A status lamp has to sit in the front panel of a server power supply, held and framed by this part. Datum: the panel's front face, on the hole's axis; millimetres.
- Panel: steel, 0.8 thick, round hole 4.6.
- Lamp: a 3.0 diameter LED with a 3.8 flange, pushed in from behind. Its flange stops 2.8 behind the panel's front face.
- A mains inlet's flange begins 4.2 below the axis.
- Fitted from the front by hand, with no glue, nut or tool, and stays in when the lamp is pushed home.
- Warm air, about 50 °C, and fan vibration.
- Needed: 100,000 a year.

Holding both panel and lamp without a fastener suits a soft grommet, moulded in black TPU with a core pin for the bore.

The bore is 2.8 on a 3.0 lamp, so it grips with 0.1 a side and damps vibration. The barrel fills the 4.6 hole. Just behind the panel a bead stands out 0.3 all round; it squeezes through the hole and snaps out behind, and its long taper to the rear makes it easy to start.

The front rim is 5.5 across and 0.6 thick. It covers the hole's edge, stops the ring from going through, and stays 1.4 clear of the inlet's flange. The barrel ends 2.8 behind the panel's face, where the lamp's flange comes to rest against it.

The model, in CadQuery:

```python
"""Lamp ring. A soft grommet: its bead snaps behind the panel, and its bore grips the lamp."""

import cadquery as cq

SHEET = 0.8
LAMP_HOLE = 4.6
RING_BORE = 2.8
RING_L = 2.8

barrel, bore, back = LAMP_HOLE / 2, RING_BORE / 2, -SHEET - 0.05

result = (
    cq.Workplane("XZ")
    .polyline([
        (bore, 0.6), (2.75, 0.55), (2.75, 0), (barrel, 0), (barrel, back), (barrel + 0.3, back),
        (barrel, -RING_L), (bore, -RING_L),
    ])
    .close()
    .revolve(360, (0, 0, 0), (0, 1, 0))
    # the flange's upper rim
    .edges("%CIRCLE").edges(">>Z[-2]")
    .fillet(0.2)
)
```
